Design the arm's side of a folding joint on a spray drone, 1,600 a year. Zero is the joint's face on the arm's axis.

The fixed side has a 42.5 mm round face and a fork with a 12.2 mm gap, 12.8 mm deep and 22 mm wide outside. Its 5 mm upright pin lies in the plane of the face, 15 mm to the inner side. It is a coiled spring pin, 5.15 to 5.35 mm when free, fast in the fork and meant to drag in the arm's side. Opposite is a notch 12.2 mm wide and 5.3 mm deep, to take twist. The arm folds 128 degrees to the inner side.

The arm is a 35 x 32 mm tube, ending 17 mm behind the face. A locking sleeve slides along from behind: its lip has a 39.4 mm bore and a 45 degree seat, which must pull forward on this piece about 15 mm behind the face; ahead of the seat its bore is 42.7 mm. An 8 mm cable and an 8 mm hose pass on the side away from the pin. Thrust bends the joint with 46 N m. Expect grit and wash water.

Most surfaces here are round and must run true to the tube, so the piece is turned from 7075-T6 and the hinge is then milled into its end. The strong alloy suits the narrow tongue and the loaded seat.

A 42.5 mm collar matches the other face. Its back is a 45 degree cone, on which the sleeve's lip pulls and centres. Behind it the body is 39 mm across, so the lip slides over, and its rear end tapers to lead the sleeve on.

The tongue is 12 mm wide and rounded to 5 mm about the pin. The metal beside it is cut back 12.8 mm to clear the fork when folded. Opposite, a lug 12 mm wide and 5 mm high enters the notch.

The tube sits 45 mm deep in a 35.25 mm bore, which leaves room for adhesive; four countersunk rivets back it up and stay below the sleeve's path. The 27 mm passage is moved 4.5 mm away from the pin, for cable and hose.

The part in build123d (millimetres):

```python
"""Moving half: z = 0 is the joint's face, the arm runs toward -z, and the upright pin lies along y, on the +x side."""

import math
from build123d import *

FOLD = 128
BOND_PLAY = 0.25  # on the diameter or width of a bonded seat
TUBE_D = 35
HALF_D, HALF_L, HALF_SOCKET, COLLAR_D, COLLAR_L = 39, 62, TUBE_D + BOND_PLAY, 42.5, 15
MOVING_SEAT = 17
PIN_OFFSET = 15
PIN_D = 5
KNUCKLE_R = 5
TONGUE_W = 12
FORK_W = 22
FORK_DEPTH = (COLLAR_D / 2 - PIN_OFFSET) / math.tan(math.radians(90 - FOLD / 2))  # the tongue meets this floor when folded
CHEEK_X = 7
CHEEK_R = 3.2
WAY_D = 27
WAY_OFFSET = -4.5
WAY_PAST = 0.5
PIN_EYE = PIN_D + 0.02
RIVET_HOLE = 3.3
RIVET_HEAD = 6
MOVING_RIVETS = (25, 52)
COLLAR_CONE, HALF_TAPER = (COLLAR_D - HALF_D) / 2, (1.2, 3)  # the loose sleeve rides up the moving half's end and collar, and its lip seats on the collar's cone
ABOVE = (Align.CENTER, Align.CENTER, Align.MIN)
CUT, SIDES = Mode.SUBTRACT, (-1, 1)


def section(points):
    """The half section (radius, height) of a round piece."""
    return Face(Wire.make_polygon([(r, 0, z) for r, z in points]))


MOVING_OUTSIDE = [(COLLAR_D / 2, KNUCKLE_R), (COLLAR_D / 2, COLLAR_CONE - COLLAR_L), (HALF_D / 2, -COLLAR_L), (HALF_D / 2, HALF_TAPER[1] - HALF_L), (HALF_D / 2 - HALF_TAPER[0], -HALF_L)]


def half_socket(seat, lead_in):
    return [(HALF_SOCKET / 2 + lead_in, -HALF_L), (HALF_SOCKET / 2, lead_in - HALF_L), (HALF_SOCKET / 2, -seat), (0, -seat), (0, KNUCKLE_R)]


MOVING_SOCKET = half_socket(MOVING_SEAT, 0.3)


def above_the_face(width, lug=False):
    """What the mill takes off above z = 0, to leave a round knuckle of that width, and a lug opposite."""
    with BuildPart() as waste:
        Box(60, 60, 2 * KNUCKLE_R, align=ABOVE)
        with Locations((PIN_OFFSET, 0)):
            Cylinder(KNUCKLE_R, width, rotation=(90, 0, 0), mode=CUT)
        if lug:
            with Locations((-COLLAR_D / 2, 0)):
                Box(COLLAR_D / 2, width, 4 * KNUCKLE_R, mode=CUT)
    return waste.part


def rivet_seats(stations, sides=SIDES):
    return [Location((side * HALF_D / 2, 0, -at), (0, side * 90, 0)) for at in stations for side in sides]


def cheek(width, side):
    """The room beside a knuckle, seen from the face."""
    with BuildSketch() as room:
        with Locations((CHEEK_X + COLLAR_D / 2, side * (width + COLLAR_D) / 2)):
            RectangleRounded(COLLAR_D, COLLAR_D, CHEEK_R)
    return room.sketch


with BuildPart() as half:
    revolve(section(MOVING_OUTSIDE + MOVING_SOCKET), Axis.Z)
    add(above_the_face(TONGUE_W, lug=True), mode=CUT)
    with Locations((WAY_OFFSET, 0)):
        Hole(WAY_D / 2, MOVING_SEAT + WAY_PAST)
    for side in SIDES:
        extrude(Pos(0, 0, -FORK_DEPTH) * cheek(TONGUE_W, side), 30, mode=CUT)
    with Locations((PIN_OFFSET, 0)):
        Cylinder(PIN_EYE / 2, FORK_W, rotation=(90, 0, 0), mode=CUT)
    with Locations(*rivet_seats(MOVING_RIVETS)):
        CounterSinkHole(RIVET_HOLE / 2, RIVET_HEAD / 2, 5, 120)

result = half.part
```
